Where a cable harness leaves the hollow centre of a robot joint, it must turn with the output, so that all twisting happens further inside. Design the part that guides and holds it there.

It sits in the steel output piece, in a bore 14 mm across and 5 mm long that opens on a flat face. Screw heads on that face start 15.5 mm from the centre in the tightest joint. The harness is a bundle 5.3 mm across, with fine sensor wires in its middle. A cable tie 2.5 mm wide and 1 mm thick will hold it.

A full turn of the joint puts roughly 30 N·mm of twist on the bundle. The wires' insulation must not chafe over years of motion. Three joints per arm use it, which makes 1,800 a year.

Insulation rubbing on a steel edge is the risk here, so the sleeve is acetal: smooth, and springy enough to be pressed in. It is turned, and both turned ends of its bore are chamfered by 0.4 mm.

The plug end is 14.06 mm across and 5 mm long, a light press in the bore. A 17 mm flange, 1.5 mm thick, stops it on the face, well inside the screw heads. The 5.7 mm bore leaves the bundle 0.4 mm of play.

Beyond the flange a tongue runs on for 5 mm. Half of it is milled away, so the tie pulls the bundle straight against the remaining half shell. A full tube there would keep the tie off the wires. The milling bares edges beside the wires: the half shell's two long inner edges, and half of the bore's rim at the flange. Left sharp, they could chafe the insulation, so they are chamfered by 0.4 mm too, with a deburring blade.

A groove 3 mm wide and 0.5 mm deep keeps the 2.5 mm tie from slipping off the end, and leaves 1.5 mm of wall under it.

The model, in build123d:

```python
"""Large cable sleeve."""

import math
from functools import cache
from typing import NamedTuple
from build123d import *

EDGE = 0.4  # chamfer on turned corners, and on the milled edges beside the wires


class Screws(NamedTuple):
    """A circle of screws."""
    count: int
    d: float
    length: float
    pcd: float
    start: float = 0


BODY_WALL, WEB, BEARING_LIP = 3, 8, 1  # round the stator; between gear and motor; before a ball bearing
BEARING_PROUD = 2
WASHER_H = 1.6
CUP_BOSS_H = 0.5  # the hub's face under the flexspline stands so far proud of the lip that clamps the bearing
ROTOR_OVERHANG = 2
RUNNING = 0.5
ENCODER_T = 2
ENCODER_GAP = 1
TUBE_BALL_GAP = 0.8
SPIDER_H = 5
BOARD_T = 1.6
SLEEVE_L, SLEEVE_FLANGE, SLEEVE_PLAY = 5, 1.5, 0.4
TONGUE_L, TONGUE_WALL, TIE_GROOVE = 5, 2, (3, 0.5)  # the half shell on the sleeve to which the harness is tied, and the groove in it: wide and deep
WIRE_D = 1.3
POSTS_AT, READER_AT, LEADS_AT, LINK_AT, SENSOR_AT = 90, 30, 150, 270, 330  # degrees: standoffs and brake screws, encoder reader, motor leads, the plug towards the limb, the torque sensor's plug
LEAD_BOW = 25


class Joint:
    """One size of cartridge: the given sizes, and the levels that follow from them."""

    def __init__(self, name, **sizes):
        self.name, self.tube, self.cores = name, sizes["tube"], sizes["cores"]
        self.shoulder, self.lip, self.sensor_t, self.boss_t = sizes["shoulder"], sizes["lip"], sizes["sensor_t"], sizes["boss_t"]
        self.bearing, self.seal, self.mount, self.wave_screws = sizes["bearing"], sizes["seal"], sizes["mount"], sizes["wave_screws"]
        self.gear_d, self.cup_l, self.spline_w, self.wave_w = sizes["gear_d"], sizes["cup_l"], sizes["spline_w"], sizes["wave_w"]
        self.motor_l, self.stack, self.rear_gap, self.standoff_h = sizes["motor_l"], sizes["stack"], sizes["rear_gap"], sizes["standoff_h"]
        self.rear_ball, self.tube_ball, self.brake = sizes["rear_ball"], sizes["tube_ball"], sizes["brake"]
        self.body_d = self.gear_d + 2 * BODY_WALL
        self.bearing_z = -self.shoulder - self.bearing[2]
        self.flange_z = self.bearing_z + BEARING_PROUD
        self.retainer_z = self.bearing_z - self.mount.d
        self.seal_z = self.bearing_z - RUNNING - self.seal[2]
        self.sensor_z = self.seal_z - 1.5
        self.face_z = self.sensor_z - self.sensor_t
        self.cup_z = self.lip - self.shoulder + CUP_BOSS_H
        self.clamp_z = self.cup_z + self.boss_t
        self.spline_z = self.cup_z + self.cup_l
        self.web_z = self.spline_z + self.spline_w
        self.wave_z = self.web_z - RUNNING - self.wave_w
        self.tube_seal_z = self.wave_z - self.wave_screws.d - RUNNING
        self.shaft_z = self.web_z - 2
        self.motor_z = self.web_z + WEB
        self.stator_z = self.motor_z + RUNNING
        self.stack_z = self.stator_z + (self.motor_l - self.stack) / 2
        self.rotor_z, self.rotor_end = self.stack_z - ROTOR_OVERHANG, self.stack_z + self.stack + ROTOR_OVERHANG
        self.cover_z = self.stator_z + self.motor_l + 1
        self.rear_z = self.rotor_end + self.rear_gap
        self.back_z = self.rear_z + self.rear_ball[2] + WASHER_H + BEARING_LIP
        self.brake_z = self.back_z + self.brake[1]
        self.ring_z = self.brake_z + ENCODER_GAP
        self.output_ring_z = self.ring_z + ENCODER_T + ENCODER_GAP
        self.tube_ball_z = self.output_ring_z + ENCODER_T + TUBE_BALL_GAP
        self.spider_z = self.tube_ball_z + TUBE_BALL_GAP
        self.rim_z = self.spider_z - self.standoff_h
        self.board_z = self.spider_z + SPIDER_H
        self.top_z = self.board_z + BOARD_T
        self.tube_z, self.tube_end = self.flange_z + 2, self.tube_ball_z + self.tube_ball[2]


LARGE_REAR = dict(  # the large and the medium joint share their ball bearings, their tube's seal and all behind the brake
    front_ball=(25, 37, 7), rear_ball=(20, 32, 7), ball_names=("6805", "6804"), tube_ball=(12, 18, 4), tube_seal=(14, 26, 7), shaft_bore=15, tube=(14, 10), ring_seat=13, brake=(56, 13), encoder_d=32,
    board=(74, 16), spider_d=55, brake_screws=Screws(3, 3, 16, 49, POSTS_AT), posts=Screws(3, 3, 12, 64, POSTS_AT), post_af=5.5, shoulder=5.5, lip=4, lip_r=0.6, sensor_t=6.5, grip=6, boss_t=3, seam_z=12,
    plugs=dict(tube=(READER_AT, 18), link=(LINK_AT, 18), sensor=(SENSOR_AT, 20), motor=(LEADS_AT, 25), brake=(LINK_AT, 33), encoder=(READER_AT + LEAD_BOW, 33)),
    motor_cores=6, lead_way=((180, 31.5), (LEADS_AT, 33)), lead_notch=6, board_notch=(2.4, 10), hole_flats=13, grommet_bore=4.4,
    cores=("red", "black", "orange", "red", "black", "yellow", "red", "black", "blue"))
LARGE = Joint("Large", gear=25, gear_torque=67, gear_d=85, teeth_d=63.5, spline_w=10, wave_w=8, cup_l=21.8, boss=(20, 40), stack=13, motor_l=24, stator_bore=63, rotor_bore=51, motor_torque=1.4,
              bearing=(60, 90, 13), roller_pcd=74.2, roller_d=4.9, bearing_kn=24.3, seal=(65, 80, 5), flange_d=108, sensor_d=90, rim_d=72, spokes=(12, 3), rated=96, peak=157, brake_torque=1.4,
              mount=Screws(12, 4, 30, 99), retainer_screw=16, spline_screws=Screws(12, 4, 16, 75), cup_screws=Screws(8, 6, 16, 30), wave_screws=Screws(4, 2.5, 12, 20, 45),
              hub_screws=Screws(12, 4, 20, 44, 15), hub_dowels=Screws(2, 4, 10, 47.5, 30), link_screws=Screws(12, 4, 12, 81, 15), rear_gap=-4, standoff_h=12, **LARGE_REAR)


def half_section(outside, inside=None, edge=EDGE, hollow=False):
    """The half section of a round piece. Each side is the z where it starts, then (diameter, z to) for each step; corners that stand out are chamfered, or those of the metal round a hollow."""
    def side(z, *steps):
        return [(d / 2, level) for (d, to), at in zip(steps, (z, *(to for _, to in steps))) for level in (at, to)]
    corners = [Vector(p) for p in side(*outside) + side(*(inside or (outside[0], (0, outside[-1][1]))))[::-1]]
    points = []
    for a, b, c in zip(corners[-1:] + corners, corners, corners[1:] + corners[:1]):
        size = min(edge, 0.4 * (b - a).length, 0.4 * (c - b).length)
        points += [b + (a - b).normalized() * size, b + (c - b).normalized() * size] if size and b.X and ((b - a).cross(c - b).Z > 0) != hollow else [b]
    with BuildSketch(Plane.XZ) as section:
        Polygon(*points, align=None)
    return section.sketch


def ring(bore, d, z0, z1, edge=0):
    """A plain ring, or a disc if it has no bore."""
    z0, z1 = sorted((z0, z1))
    with BuildPart() as part:
        revolve(half_section((z0, (d, z1)), (z0, (bore, z1)), edge), Axis.Z)
    return part.part


def core_spread(d, count):
    """How far from their middle so many cores lie."""
    return 0.52 * d / math.sin(math.pi / count) if count > 1 else 0


def harness_d(j):
    return round(2 * core_spread(WIRE_D, len(j.cores)) + WIRE_D, 1)


def tongue_d(j):
    return harness_d(j) + SLEEVE_PLAY + 2 * TONGUE_WALL


def sleeve_section(j):
    end = SLEEVE_FLANGE + TONGUE_L
    return half_section((-SLEEVE_L, (j.tube[0] + 0.06, 0), (j.tube[0] + 3, SLEEVE_FLANGE), (tongue_d(j), end)), (-SLEEVE_L, (harness_d(j) + SLEEVE_PLAY, end)), 0.4)


TIE_Z = SLEEVE_FLANGE + TONGUE_L / 2


def wire_bevel(j):
    """What is cut off the edges that the milling bares beside the wires: a cone bevels the bore's rim at the flange, and a wedge the half shell's long edges."""
    r, high = (harness_d(j) + SLEEVE_PLAY) / 2 + EDGE, SLEEVE_FLANGE + TONGUE_L + 1
    with BuildPart() as bevel:
        Cone(r - SLEEVE_FLANGE, r - SLEEVE_FLANGE + high, high, align=(Align.CENTER, Align.CENTER, Align.MIN))
        with BuildSketch():
            Polygon((-1, 1 - r), (2 * r, -3 * r), (2 * r, 3 * r), (-1, r - 1), align=None)
        extrude(amount=high, mode=Mode.INTERSECT)
    return bevel.part


@cache
def make_sleeve(j):
    width, depth = TIE_GROOVE
    with BuildPart() as sleeve:  # in the torque sensor. The harness and the sensor's lead are tied into its tongue, and so turn with the output
        revolve(sleeve_section(j), Axis.Z)
        add(ring(tongue_d(j) - 2 * depth, tongue_d(j) + 1, TIE_Z - width / 2, TIE_Z + width / 2), mode=Mode.SUBTRACT)
        with Locations((0, 0, SLEEVE_FLANGE)):
            Box(tongue_d(j), 2 * tongue_d(j), TONGUE_L, align=(Align.MIN, Align.CENTER, Align.MIN), mode=Mode.SUBTRACT)
        add(wire_bevel(j), mode=Mode.SUBTRACT)
    return sleeve.part


result = make_sleeve(LARGE)
```
